Pins in a mower's front lift must not turn in their steel plates, or they wear the holes oval. Each pin has one flat on its collar or head, and this small stop sits on the plate beside it.

- Four cylinder pins: collar 35 mm in diameter, flat 14.5 mm from the axis.
- Two pivot pins: head 42 mm in diameter, flat 16 mm from the axis.
- Both flats are 8 mm long, measured from the plate's face. On the cylinder pins the full collar follows beyond.
- Turning moment from friction: up to 60 N m on a cylinder pin and 85 N m on a pivot pin.
- The pin must still slide out along its axis.
- One stop for both pins. The lift needs 600 a year.

A plain block is enough: 12 × 30 × 6 mm, milled from S355 so that its stopping face is straight and square, then welded to the plate 0.3 mm from the flat. A pin can turn less than 2° before the flat's corner meets it.

The 30 mm length comes from the larger head, whose flat is 27 mm wide, so the block covers both corners. The thickness must stay below the 8 mm of the flat. At 6 mm the cylinder pin's collar passes over it with 2 mm to spare, and the pin still draws out.

On the pivot pin, 85 N m at a corner 13.2 mm off centre presses with 6.4 kN; the cylinder pin comes to about the same. A weld with a 3 mm throat along the back and both ends, 54 mm in all, carries the push itself at about 40 MPa. As the push is off centre, it adds about 60 MPa at the weld's corners.

The model, in build123d:

```python
"""Pin keeper."""

import math
from build123d import *

PIN_KEEPER = (12, 30, 6)


def rounded_face(points):
    """A flat face through corners; a corner's last number beyond its coordinates is its radius."""
    flat = not isinstance(points[0], Vector) and not isinstance(points[0][0], Vector)
    corners = [(Vector(*p[:2]), p[2] if len(p) > 2 else 0) if flat else (p, 0) if isinstance(p, Vector) else p for p in points]
    ends, edges = [], []
    for k, (p, radius) in enumerate(corners):
        a, b = (corners[k - 1][0] - p).normalized(), (corners[(k + 1) % len(corners)][0] - p).normalized()
        half = math.acos(max(-1, min(1, a.dot(b)))) / 2
        run = radius / math.tan(half)
        ends.append((p + a * run, p + (a + b).normalized() * (radius / math.sin(half) - radius) if radius else None, p + b * run))
    for k, (start, middle, end) in enumerate(ends):
        if middle is not None:
            edges.append(Edge.make_three_point_arc(start, middle, end))
        if (ends[(k + 1) % len(ends)][0] - end).length > 1e-5:
            edges.append(Edge.make_line(end, ends[(k + 1) % len(ends)][0]))
    face = Face(Wire(edges))
    return -face if flat and face.normal_at().Z < 0 else face


def outline(points, mode=Mode.ADD):
    add(rounded_face(points), mode=mode)


def box_outline(x0, x1, y0, y1, radius=0, mode=Mode.ADD):
    outline([(x0, y0, radius), (x1, y0, radius), (x1, y1, radius), (x0, y1, radius)], mode)


def flat_bar(length, width, thickness):
    with BuildPart() as bar:
        with BuildSketch():
            box_outline(0, length, -width / 2, width / 2)
        extrude(amount=thickness)
    return bar.part


result = flat_bar(*PIN_KEEPER)
```
